Design the lockable lift-off cover for an outdoor cabinet whose steel frame is 318 mm wide, 381 mm deep and 711 mm high, and open at the top and front. It rests on the frame, sheds rain without a seal, and one person takes it off upward. On the frame's sides, bolt heads begin 55 mm below the top and hexagon heads 46.9 mm behind the front edge; nearer the edge there are only low heads of 2.2 mm. Steel feet 6.35 mm thick run out forward on the pad; the anchors' washers on them are 3 mm thick and begin 3.1 mm in front of the frame. A cam lock with a 19 mm barrel, 16 mm across its flats, sits in the middle of the front, 66 mm above the pad. The cover must not be peeled open at its corners while locked; 1,500 a year.

Roof and front are one sheet of 1.5 mm DC01, so no joint runs across the top edge where rain falls. It is cut by laser and weighs about 0.48 m² x 11.8 kg/m² = 5.7 kg, an easy lift.

Lips of 51 mm run round the roof and down both sides of the front, 3 mm outside the frame. They end 5.5 mm above the bolt heads and just short of the hexagon heads. Once the cover is raised 49.5 mm, its rear lip is over the frame.

The five lips are bent first and the front last, which closes a 45° mitre at each upper front corner. Both mitres are welded; left open, the roof could be folded up with the front still locked. Small gaps at the bends keep the corners from tearing.

The front ends 10 mm above the pad, 3.6 mm clear of the feet but only 0.65 mm above the anchors' washers, which reach under its edge. The lock's hole has flats 16.2 mm apart, so the barrel cannot turn. Powder coat follows welding.

CAD program (FreeCAD, mm):

```python
"""Cover. Roof and front in one sheet; the origin is the middle of the roof's top face."""

import math

import FreeCAD as App
import Part
from FreeCAD import Vector

SHEET = 1.5
WIDTH, DEPTH, HEIGHT = 318, 381, 711
COVER_GAP, COVER_LIP, COVER_FOOT, COVER_SEAM = 3, 51, 10, 0.4
COVER_W, COVER_D = WIDTH + 2 * (COVER_GAP + SHEET), DEPTH + 2 * (COVER_GAP + SHEET)
COVER_LOCK_Z = 66
LOCK_D = 19
LOCK_FLATS = 16


def channel(plane, t, width, left, right):
    """Section of sheet with square bends: the web's outer face lies on the plane's x axis, the legs point along y."""
    a = width / 2
    b = a - 2 * t  # the bends are centred on (-b, 2 * t) and (b, 2 * t)
    m = t * math.sqrt(0.5)
    outline = [
        Part.LineSegment(Vector(-a, left, 0), Vector(-a, 2 * t, 0)),
        Part.Arc(Vector(-a, 2 * t, 0), Vector(-b - 2 * m, 2 * t - 2 * m, 0), Vector(-b, 0, 0)),
        Part.LineSegment(Vector(-b, 0, 0), Vector(b, 0, 0)),
        Part.Arc(Vector(b, 0, 0), Vector(b + 2 * m, 2 * t - 2 * m, 0), Vector(a, 2 * t, 0)),
        Part.LineSegment(Vector(a, 2 * t, 0), Vector(a, right, 0)),
        Part.LineSegment(Vector(a, right, 0), Vector(a - t, right, 0)),
        Part.LineSegment(Vector(a - t, right, 0), Vector(a - t, 2 * t, 0)),
        Part.Arc(Vector(a - t, 2 * t, 0), Vector(b + m, 2 * t - m, 0), Vector(b, t, 0)),
        Part.LineSegment(Vector(b, t, 0), Vector(-b, t, 0)),
        Part.Arc(Vector(-b, t, 0), Vector(-b - m, 2 * t - m, 0), Vector(t - a, 2 * t, 0)),
        Part.LineSegment(Vector(t - a, 2 * t, 0), Vector(t - a, left, 0)),
        Part.LineSegment(Vector(t - a, left, 0), Vector(-a, left, 0)),
    ]
    face = Part.Face(Part.Wire([segment.toShape() for segment in outline]))
    face.Placement = plane
    return face


def lock_cutout(origin):
    r = LOCK_D / 2 + 0.1
    f = (LOCK_FLATS + 0.2) / 2
    c = math.sqrt(r**2 - f**2)
    outline = [
        Part.Arc(Vector(c, 0, -f), Vector(r, 0, 0), Vector(c, 0, f)),
        Part.LineSegment(Vector(c, 0, f), Vector(-c, 0, f)),
        Part.Arc(Vector(-c, 0, f), Vector(-r, 0, 0), Vector(-c, 0, -f)),
        Part.LineSegment(Vector(-c, 0, -f), Vector(c, 0, -f)),
    ]
    face = Part.Face(Part.Wire([segment.toShape() for segment in outline]))
    face.translate(origin)
    return face.extrude(Vector(0, SHEET, 0))


x, y, drop, relief = COVER_W / 2, COVER_D / 2, HEIGHT + SHEET - COVER_FOOT, 3 * SHEET

across = App.Placement(
    Vector(x - relief, 0, 0), App.Rotation(Vector(0, 1, 0), Vector(0, 0, -1), Vector(-1, 0, 0))
)
cover = channel(across, SHEET, COVER_D, drop, COVER_LIP).extrude(Vector(-2 * (x - relief), 0, 0))

# lips of the roof
along = App.Placement(
    Vector(0, relief - y, 0), App.Rotation(Vector(1, 0, 0), Vector(0, 0, -1), Vector(0, 1, 0))
)
roof_lips = channel(along, SHEET, COVER_W, COVER_LIP, COVER_LIP).extrude(Vector(0, 2 * (y - relief), 0))
cover = cover.fuse(roof_lips)

# lips of the front
upright = App.Placement(Vector(0, -y, -relief), App.Rotation())
front_lips = channel(upright, SHEET, COVER_W, COVER_LIP, COVER_LIP).extrude(Vector(0, 0, relief - drop))
cover = cover.fuse(front_lips)

# the lips run on to close the rear corners
rear_w = COVER_W - 2 * (SHEET + COVER_SEAM)
cover = cover.fuse(
    Part.makeBox(rear_w, SHEET, COVER_LIP - relief, Vector(-rear_w / 2, y - SHEET, -COVER_LIP))
)
for left in (-x, x - SHEET):
    cover = cover.fuse(
        Part.makeBox(
            SHEET,
            2 * (relief - SHEET),
            COVER_LIP - relief,
            Vector(left, y - 2 * relief + SHEET, -COVER_LIP),
        )
    )
cover = cover.removeSplitter()

for side in (-1, 1):
    mitre = Part.makeBox(
        SHEET, 1.5 * COVER_LIP, COVER_SEAM, Vector(-SHEET / 2, -0.75 * COVER_LIP, -COVER_SEAM / 2)
    )
    mitre.rotate(Vector(0, 0, 0), Vector(1, 0, 0), -45)
    mitre.translate(Vector(side * (x - SHEET / 2), COVER_LIP / 2 - y, -COVER_LIP / 2))
    cover = cover.cut(mitre)

cover = cover.cut(lock_cutout(Vector(0, -y, COVER_LOCK_Z - HEIGHT - SHEET)))

result = cover.removeSplitter()
Part.show(result)
```
